I need the legs of a small test tower: four a year, all alike. Each stands on a 4 mm steel plate and carries a 3 mm aluminium disc whose underside is 165 mm above the plate. At its foot the plate has an M5 tapped hole, and nothing may stick out below the plate. At the top the disc has a 9 mm hole for an M8 x 16 bolt put in from above.

The disc is pressed down with up to 405 N, shared by the four. A neighbouring bracket's ear comes within 8.7 mm of the leg's axis near the plate, so stay inside that radius at any angle. The rig is used indoors. It must go together with ordinary spanners.

The load is small: 405 / 4 = 101 N, under 1 MPa even round the top thread. Threads, room and spanner grip therefore choose the section. I take 14 mm aluminium hexagon bar, sawn and then faced to 165 mm, since bar stock gives the flats for nothing.

Its corners reach 8.1 mm from the axis, so it clears the ear however far it turns as it tightens. A 16 mm hexagon would reach 9.2 mm and hit it.

The top is tapped M8, 17 mm deep. The bolt enters 13 mm below the disc, and 3 mm of wall remains at the flats. The foot is tapped M5, 15 mm deep, for a 16 mm stud locked into it, which screws into the plate from above and ends 0.2 mm short of its underside. Both threads have a small countersink so they start cleanly.

The model, in FreeCAD:

```python
"""Pillar."""

import math

import FreeCAD as App
import Part
from FreeCAD import Vector

LEAD_IN = 0.3
PITCH = {2.5: 0.45, 3: 0.5, 4: 0.7, 5: 0.8, 8: 1.25}
TAP_DRILL = {2.5: 2.05, 3: 2.5, 4: 3.3, 5: 4.2, 8: 6.8}
PILLAR_AF = 14
PILLAR_L = 165
PILLAR_TAPS = {"top": (8, 17), "foot": (5, 15)}  # thread and its depth

(top, top_depth), (foot, foot_depth) = PILLAR_TAPS.values()
corner_r = PILLAR_AF / 2 / math.cos(math.pi / 6)
corners = [
    Vector(corner_r * math.cos(i * math.pi / 3), corner_r * math.sin(i * math.pi / 3), 0)
    for i in range(6)
]
hexagon = Part.Face(Part.makePolygon(corners + corners[:1]))
pillar = hexagon.extrude(Vector(0, 0, PILLAR_L))
for end, inward, d, depth in (
    (Vector(0, 0, PILLAR_L), Vector(0, 0, -1), top, top_depth),
    (Vector(0, 0, 0), Vector(0, 0, 1), foot, foot_depth),
):
    sink_r = d / 2 + LEAD_IN
    pillar = pillar.cut(Part.makeCylinder(d / 2, depth, end, inward))
    pillar = pillar.cut(Part.makeCone(sink_r, 0, sink_r, end, inward))
    pillar = pillar.cut(Part.makeCylinder(TAP_DRILL[d] / 2, depth + 3 * PITCH[d], end, inward))

result = pillar.removeSplitter()
Part.show(result)
```
